- Top end of a post that carries the steel deck of an animatronic figure; three posts per figure, 60 pieces a year.
- Below: a steel tube, 25 mm outside and 2 mm wall, centred on the piece and joined to it for good, sealed all round. Its foot is already closed.
- Above: a flat 10 mm deck with two 9 mm holes, 23 mm either side of the post's axis, for M8 x 20 screws.
- A tool reaches the screws only from above; nobody can hold a nut below.
- Loads, with a person pushing a leg: 93 N m of bending along the line of the screws, or 1.5 kN of pull.
- Outdoors, in rain.

With no access from below, the plate itself has to be the nut. I use 8 mm S355, which gives an M8 screw a full diameter of thread, and an M8 x 20 reaches through deck and plate. The threads are tapped after welding, so heat and spatter cannot spoil them.

The outline is 70 x 34 mm, laser-cut, with 6 mm corners. Under 93 N m the plate pries on its far edge, 58 mm from the loaded screw, which pulls with 1.6 kN. That screw sits 10.5 mm outside the tube, but the far edge, which bears the same force, lies 22.5 mm outside it. There the plate bends most, by 36 N m: 36,000 / 363 mm³ = 99 MPa, against a yield strength of 355 MPa.

A 9 mm hole in the middle vents the post. Without it, hot air trapped in the closed tube would blow through the last of the seam.

CAD program (build123d, mm):

```python
"""Post flange."""

from collections import namedtuple
from build123d import *

RIGHT, LEFT = SIDES = (-1, 1)
CLEAR = {4: 4.5, 5: 5.5, 6: 6.6, 8: 9, 10: 11}
PLATE = 8
LEAD_IN = 0.5
POST_FLANGE, POST_BOLTS = (70, 34), 46
Bore = namedtuple("Bore", "at along d depth kind")  # kind: "drill", "tap" or "ream"


def through(points, d, thick, kind="drill"):
    return [Bore((x, y, thick), (0, 0, -1), d, thick, kind) for x, y in points]


def bored(holes):
    mouths = [Solid.make_cone(h.d / 2 + LEAD_IN, h.d / 2, LEAD_IN, Plane(h.at, z_dir=h.along)) for h in holes if h.kind == "ream"]
    return [*(Solid.make_cylinder(h.d / 2, h.depth, Plane(h.at, z_dir=h.along)) for h in holes), *mouths]


def plate(outline, thick, holes=()):
    with BuildPart() as flat:
        extrude(outline, thick, dir=(0, 0, 1))
        if holes:
            add(bored(holes), mode=Mode.SUBTRACT)
    return flat.part


POST_FLANGE_HOLES = through([(way * POST_BOLTS / 2, 0) for way in SIDES], 8, PLATE, "tap")

with BuildSketch() as outline:
    RectangleRounded(*POST_FLANGE, 6)
    Circle(CLEAR[8] / 2, mode=Mode.SUBTRACT)  # vents the post while it is welded

result = plate(outline.sketch, PLATE, POST_FLANGE_HOLES)
```
